Behind a robot's smoked visor sits a lamp board. This part hides the board, lets only the lamps show, and carries the visor. Datum: the centre of the ball-shaped head.

- The board's front is a plane 43.6 mm ahead of the centre.
- It has 50 lamps, 6.2 mm apart: two chevron eyes, each nine rows high and two lamps wide, and a mouth of 14 in a row. The chevrons point inward: each eye's middle row is 3 mm above the centre, with its lamps 52.7 and 58.9 mm to the side, and every row above or below it sits 6.2 mm further out than the last. The mouth is centred 33 mm below the centre.
- Four steel M3 screw heads, 3 mm high, stand on it at (±52, -40) and (±36, -14).
- The visor is a piece of a sphere, 116 mm inside radius. Its outline is 220 mm wide, from 50 above the centre to 78 below, in a window 1 mm larger.
- Mask and visor must come off together from the front, with no visible fastening.
- It must look black from outside.
- 200 a year.

Fifty holes and a rim that follows a sphere are easy to print and dear to mould for 200 a year. The mask is printed in black PETG and stands on its flat floor, so it needs no supports.

The floor is 2 mm thick and lies against the board. Each lamp has a 4.5 mm hole, which leaves 1.7 mm between neighbours and keeps the dots apart. A 3 mm rim rises along the visor's outline, except at its far left and right, where the sphere curves back behind the floor. The rim ends on a sphere of 115.85 mm radius, so the visor is bonded on it with a 0.15 mm glue line.

The screw heads on the board are steel, so they can hold the mask. Over each one stands a 10 mm boss with a pocket for a magnet, 6 mm across and 3 mm long, set 3 mm deep to meet the head. The heads also place the mask. A suction cup on the visor pulls both off.

The model, in CadQuery:

```python
"""Face mask. About the head's centre: a black tray that hides all but the dots, and carries the visor on its rim.
Its magnets cling to the heads of the board's screws; a suction cup on the visor draws both off."""

import cadquery as cq

WALL = 3
GLUE = 0.15
HEAD_R = 118
VISOR_T = 2
VISOR = ((0, 50), (31, 49), (62, 46), (89, 40), (105, 31), (110, 15), (106, -9), (92, -35), (66, -60), (34, -74), (0, -78))
BOARD_T, STANDOFF_L = 1.6, 10
DOT_PITCH, DOT_HOLE, EYES_Y, MOUTH_Y = 6.2, 4.5, 3, -33
EYE_DOTS = [((8.5 + abs(row) + col) * DOT_PITCH, EYES_Y + row * DOT_PITCH) for col in (0, 1) for row in range(-4, 5)]
MOUTH_DOTS = [((col - 6.5) * DOT_PITCH, MOUTH_Y) for col in range(14)]
DOTS = [*EYE_DOTS, *((-x, y) for x, y in EYE_DOTS), *MOUTH_DOTS]
FACE_SCREWS = ((-52, -40), (52, -40), (-36, -14), (36, -14))
FACE_BRACKET_Y = -32
MASK_T, MAGNET, MAGNET_Z, MAGNET_BOSS = 2, (6, 3), 3, 10


def both_sides(half):
    """A closed symmetric outline from its +x half."""
    return [*half, *((-x, z) for x, z in half[-2:0:-1])]


def visor_prism(y, grow=0):
    """The visor's outline, grown sideways, from y towards the front."""
    points, parameters = both_sides(VISOR), None
    if grow:
        edge = cq.Edge.makeSpline([cq.Vector(*p) for p in points], periodic=True)
        points = [
            edge.positionAt(k / 120) + cq.Vector(0, 0, 1).cross(edge.tangentAt(k / 120)) * grow
            for k in range(120)
        ]
        parameters = list(range(len(points) + 1))
    return (
        cq.Workplane("XZ", origin=(0, y, 0))
        .spline(points, periodic=True, parameters=parameters, makeWire=True)
        .extrude(2 * HEAD_R)
    )


def ball(radius):
    """A sphere with its poles on z and its seam at the back."""
    return cq.Workplane().sphere(radius).rotate((0, 0, 0), (0, 0, 1), 85)


floor = FACE_BRACKET_Y - STANDOFF_L - BOARD_T
mask = (
    visor_prism(floor)
    .intersect(ball(HEAD_R - VISOR_T - GLUE))
    .cut(visor_prism(floor - MASK_T, -WALL))
    .pushPoints(DOTS)
    .circle(DOT_HOLE / 2)
    .cutBlind(MASK_T)
    .pushPoints(FACE_SCREWS)
    .circle(MAGNET_BOSS / 2)
    .extrude(MAGNET_Z + MAGNET[1] + MASK_T)
    .pushPoints(FACE_SCREWS)
    .circle(MAGNET[0] / 2 + GLUE)
    .cutBlind(MAGNET_Z + MAGNET[1] + GLUE)
)

result = mask
```
